- Sits between a mapping scanner and the thin plastic wall that carries it, on the front of an indoor vehicle.
- Datum: centre of the scanner's base.
- Scanner: base 65 × 65, 265 g, 60 high, 6.5 W of heat. It has four M3 threads, 6 deep, on 48 across × 36 high.
- Wall: flat ABS, 2.7 thick, with 3.4 holes on the same pattern.
- M3 × 12 screws come from behind the wall, each with a 0.5 washer. At least 4.5 mm of thread must engage, without bottoming.
- The edge shows around the scanner.
- 30 a year, one per vehicle.

ABS is soft and a poor conductor, so the scanner needs a stiff, flat seat that also takes up heat. A laser-cut plate of 6061 aluminium does the first well, but the second only for minutes: it stores 40 J/K, and at 30 K above the air its 10 cm² of edge and the ABS behind it shed only 1 to 1.5 W of the 6.5 W. The scanner's own housing must shed the rest. The plate needs no bends, and grey anodising protects its visible edge.

The screws set its thickness. From 12 mm, the washer takes 0.5, the wall 2.7 and a 4 mm plate the rest of the grip, which leaves 4.8 mm in a thread 6 deep.

The outline is 66 × 64 with 5 mm corners, close to the scanner's own base, so that nearly all of the base touches metal. The holes are 4 mm, wider than the wall's 3.4, so the plate never decides where the scanner sits.

The model, in CadQuery:

```python
"""Scanner plate. The origin is the centre of its wall side; y is up and z points out to the scanner, whose base (the datum) lies at z = 4."""

import cadquery as cq

LIDAR_W = 65
LIDAR_HOLES = (48, 36)
SCANNER_PLATE_T = 4

plate = (
    cq.Workplane("XY")
    .rect(LIDAR_W + 1, LIDAR_W - 1)
    .extrude(SCANNER_PLATE_T)
    .edges("|Z")
    .fillet(5)
    .faces(">Z")
    .workplane(origin=(0, 0, SCANNER_PLATE_T))
    .rarray(*LIDAR_HOLES, 2, 2)
    .hole(2 * 2)
)

result = plate
```
